Beyond the fold of a spraying drone's side arm, this part carries the motor and hides its leads, two of 4 mm and one of 2 mm. Its inner end stands on the bottom of a 40 mm socket 58 mm deep, where an upright M4 bolt crosses at 48.5 mm from that bottom; its outer end lies in a 40 mm clamp from 432 to 474 mm, and there an M4 screw from above, at 453 mm, has to keep the motor from turning round the arm. The rotor pulls up with 150 N at 526 mm; the arm works in spray and fertiliser, should weigh little and cost little, and 1,000 are needed a year.

The load is plain bending, and both neighbours ask for a 40 mm round, so a tube does the whole job. Drawn 6061-T6 costs far less than wrapped carbon; it is sawn to 474 mm, drilled in a jig and anodised against the fertiliser. Tube as extruded won't do: it may be 0.3 mm over size, and the socket is only 40.1 mm wide at its bottom, so it could stick before it seats. Drawn tube keeps within about 0.1 mm.

The worst section is at the cross bolt, whose hole cuts the top and bottom of the tube. The moment there is 150 N x 477.5 mm = 72 N·m. With a 1.5 mm wall and a 4.5 mm hole this gives about 50 MPa, against a yield of roughly 275, so the wall can stay thin. The tube weighs 0.23 kg.

At the motor's end a single 4.1 mm hole goes through the top wall only. It fits the locating screw closely, so the motor stands upright. The 37 mm bore leaves ample room for the leads.

CAD program (CadQuery, mm):

```python
"""Long outer tube."""

import cadquery as cq

ROTOR_R = 814
TUBE_D = 40
TUBE_WALL = 1.5
TUBE_R = TUBE_D / 2
CLEAR = {3: 3.4, 4: 4.5, 5: 5.5, 6: 6.6, 8: 8.4}  # clearance holes by thread
FOLD_AT = (236, 500)
TIP_SEAT = 52
TIP_BOLT = 100.5
NECK_TO = -52
LOCATOR_X = -73
LOCATOR_HOLE = 4.1


def outer_tube_sizes(kind):
    to_rotor = ROTOR_R - FOLD_AT[kind] - TIP_SEAT
    return TUBE_WALL, to_rotor + NECK_TO, (to_rotor + LOCATOR_X, LOCATOR_HOLE), TIP_BOLT - TIP_SEAT


def arm_tube(wall, length, retained, bolt):
    tube = cq.Workplane("YZ").circle(TUBE_R).circle(TUBE_R - wall).extrude(length)
    bolt_hole = cq.Workplane("XY").moveTo(bolt, 0).circle(CLEAR[4] / 2).extrude(TUBE_D, both=True)
    locator_hole = cq.Workplane("XY").moveTo(retained[0], 0).circle(retained[1] / 2).extrude(TUBE_D)
    return tube.cut(bolt_hole).cut(locator_hole)


result = arm_tube(*outer_tube_sizes(0))
```
